Between the shoulder and elbow joints of a welding robot runs one straight link, 300 a year. It joins two sockets that face each other 192 mm apart, face to face; the lower face is the datum. Each socket is 80 mm outside, 70 mm in the bore and 8 mm deep, with twelve radial M3 countersunk screws at half its depth and a 3.02 mm slot midway between two of them. The two slots are in line. A foam gasket, 70 by 80 mm and 5 mm thick, is to be squeezed to 3.7 mm on each face, and an O-ring of 68 x 1 mm seals each socket near its bottom. A hose clamp of 68 mm bore and 16 mm width sits 94 mm from the datum. Wires with plugs 12 mm wide pass inside. The joints bend the link with up to 100 N m and twist it with up to 50, outdoors or in spatter.

The threads for the radial screws settle the wall. With a 60 mm bore, the 69.96 mm spigots have 5 mm of metal, enough for an M3 thread and for a 3 mm pin pressed 4.5 mm deep, which finds the socket's slot. Between the ends the tube narrows to the clamp's 68 mm and keeps a 4 mm wall. There 100 N m gives 100 000 / 12 160 = 8 MPa, so the tube is stiff rather than highly stressed.

All of it is round, so I turn it from thick-walled 6061-T6 tube, tap and ream the radial holes in a jig, and paint it with spigots and holes masked, as the spigots have only 0.04 mm of play in their sockets. The tube is 208 mm long with both spigots. Next to each it flares to 79 mm, so that its shoulder presses on the gasket and stops 3.7 mm from the socket; long blends lead down to the waist. A step at each spigot's tip, 0.73 mm deep and 1.35 mm long, holds the O-ring. The tapped holes run through the wall on the wet side of that ring, so the screws are set in threadlocker, which seals their threads.

CAD program (CadQuery, mm):

```python
"""Upper arm tube."""

import cadquery as cq

UPPER_ARM = 300
EDGE = 0.5  # lead-in chamfer
FINE = 0.3  # chamfer on thin walls
SLIP = 0.04  # play of a pilot, off the shaft
DOWEL_FIT = 0.02  # a reamed hole under its dowel to grip it, or over to slide on it
SPIGOT = 8  # length of each spigot, and width of the band over its screws
SEAM_SCREW = 3  # radial, countersunk
SEAM_PIN = (3, 8)
GASKET_GAP = 3.7
CORD_SEAT = (0.75, 1.35)
LARGE_PORT, LARGE_SPIGOT, LARGE_SEAM_SCREWS = 54, 70, 12
UPPER_OD, UPPER_END_OD, UPPER_BORE = 68, 79, 60
UPPER_FLARE = (8, 22, 20)  # from the gasket: where the flare starts and ends; its blend radius
UPPER_TUBE = UPPER_ARM - 2 * LARGE_PORT


def section(corners):
    """A sketch through the corners. A third number breaks that corner: a chamfer, or, if negative, a radius."""
    points = [corner[:2] for corner in corners]
    sketch = cq.Sketch().polygon(points + points[:1])
    for u, v, *edge in corners:
        if edge:
            sketch.reset().vertices(cq.selectors.NearestToPointSelector((u, v, 0)))
            sketch = sketch.chamfer(edge[0]) if edge[0] > 0 else sketch.fillet(-edge[0])
    return sketch.reset()


def upper_tube_section():
    """The tube's wall between sockets at z = 0 and z = UPPER_TUBE, with steps for the seams' O-rings."""
    r, step = (LARGE_SPIGOT - SLIP) / 2, LARGE_SPIGOT / 2 - CORD_SEAT[0]
    start, end, blend = UPPER_FLARE
    low = [
        (UPPER_BORE / 2, -SPIGOT, EDGE),
        (step, -SPIGOT, FINE),
        (step, -SPIGOT + CORD_SEAT[1]),
        (r, -SPIGOT + CORD_SEAT[1], FINE),
        (r, GASKET_GAP),
        (UPPER_END_OD / 2, GASKET_GAP, EDGE),
        (UPPER_END_OD / 2, GASKET_GAP + start, -blend),
        (UPPER_OD / 2, GASKET_GAP + end, -blend),
    ]
    high = [(radius, UPPER_TUBE - z, *edge) for radius, z, *edge in low[::-1]]
    return section(low + high)


outline = upper_tube_section()
tube = cq.Workplane("XZ").placeSketch(outline).revolve(360, (0, 0, 0), (0, 1, 0))

screw_hole = cq.Solid.makeCylinder(
    SEAM_SCREW / 2, SPIGOT, cq.Vector(-SPIGOT, 0, 0), cq.Vector(1, 0, 0)
)
for z in (-SPIGOT / 2, UPPER_TUBE + SPIGOT / 2):
    holes = (
        cq.Workplane("XY", origin=(0, 0, z))
        .polarArray(LARGE_SPIGOT / 2, 180 / LARGE_SEAM_SCREWS, 360, LARGE_SEAM_SCREWS)
        .eachpoint(lambda place: screw_hole.moved(place), True)
    )
    for hole in holes.vals():
        tube = tube.cut(cq.Workplane(obj=hole))
    pin = (
        cq.Workplane("YZ", origin=(LARGE_SPIGOT / 2, 0, z))
        .circle((SEAM_PIN[0] - DOWEL_FIT) / 2)
        .extrude(-SPIGOT)
    )
    tube = tube.cut(pin)

result = tube
```
